This part joins a gripper's frame to the wrist of a handling machine. Positions are from the wrist's axis.
- Wrist: tool flange ISO 9409-1-100-6-M8, 125 mm outside, six M8 threads on a 100 mm circle starting at 30°, and a slip-fit hole at 180° for an 8 mm pin that sets the angle. The screws come from below.
- Frame: two slotted profiles, 40 mm wide, with their middles at y = ±170. Their top slots take M8 nuts anywhere along x. The frame is 380 mm wide.
- An air hose of 10 mm and a cable of 7 mm come down through the middle and bend off below.
- Load: 125 kg hanging, with 360 N m of twist, and 230 N m of tilt when the machine brakes.
- It swings far out from the machine's axis, so mass counts.

Mass far out slows the whole machine, so this is 6061-T6 and not steel. I laser-cut a plate of 240 x 380 x 15 mm, as wide as the frame, and cut seat, pin hole and screw holes in one set-up so that the plate sits square to the wrist. The 9 mm screw holes still let the frame turn by 0.3° on the plate, so the plate's 240 mm edges are set flush with the frame's sides before the screws are tightened.

A seat 125.1 mm wide and 3 mm deep centres the flange. The pin is pressed into the plate and stays with the gripper when it is changed. The 60 mm bore lets hose and cable turn off without rubbing.

The load hangs between profiles 340 mm apart. Taken across the bore and the pin hole, where 172 x 12 mm is left, the hanging load gives at most 1,226 x 340 / 4 / (172 x 12² / 6) = 25 MPa, and the tilt adds 230,000 / 2 / 4,128 = 28 MPa. Four M8 screws at x = ±90 hold it to the slots.

The model, in CadQuery:

```python
"""Tool plate."""

import cadquery as cq

CLEAR = {4: 4.5, 5: 5.5, 6: 6.6, 8: 9, 10: 11, 12: 13.5, 16: 17.5}  # ISO 273, medium
LEAD_IN = 0.5
DOWEL_FIT = 0.03  # ISO 2338 pins: a hole is reamed so much under to grip, or over to slip

FRAME_W = 380
PROFILE_T = 40
MEMBER_Y = (FRAME_W - PROFILE_T) / 2
TOOL_PLATE, TOOL_PLATE_SCREWS, TOOL_BORE, TOOL_SEAT = (240, FRAME_W, 15), (2 * 90, 2 * MEMBER_Y), 60, 3
NECK_FLANGE = 125
TOOL_SCREWS = (100, 6, 30)  # pitch circle, count, start angle
TOOL_PIN = (-100 / 2, 0)
TOOL_DOWEL = (8, 20)

pin_hole = TOOL_DOWEL[0] - DOWEL_FIT
circle, count, start = TOOL_SCREWS

plate = (
    cq.Workplane("XY")
    .box(*TOOL_PLATE, centered=(True, True, False))
    .edges("|Z")
    .fillet(10)
)

# Bores that centre something, with a lead-in.
plate = (
    plate.faces(">Z")
    .workplane(origin=(0, 0, 0))
    .hole(NECK_FLANGE + 0.1, TOOL_SEAT)
    .faces(">Z")
    .edges(cq.selectors.RadiusNthSelector(-1))
    .chamfer(LEAD_IN)
)
plate = (
    plate.faces(">Z")
    .workplane(offset=-TOOL_SEAT, origin=(0, 0, 0))
    .pushPoints([TOOL_PIN])
    .cskHole(pin_hole, pin_hole + 2 * LEAD_IN, 90)
)

plate = plate.faces(">Z").workplane(origin=(0, 0, 0)).hole(TOOL_BORE)
plate = (
    plate.faces(">Z")
    .workplane(origin=(0, 0, 0))
    .polarArray(circle / 2, start, 360, count)
    .hole(CLEAR[8])
)
plate = (
    plate.faces(">Z")
    .workplane(origin=(0, 0, 0))
    .rarray(*TOOL_PLATE_SCREWS, 2, 2)
    .hole(CLEAR[8])
)

result = plate
```
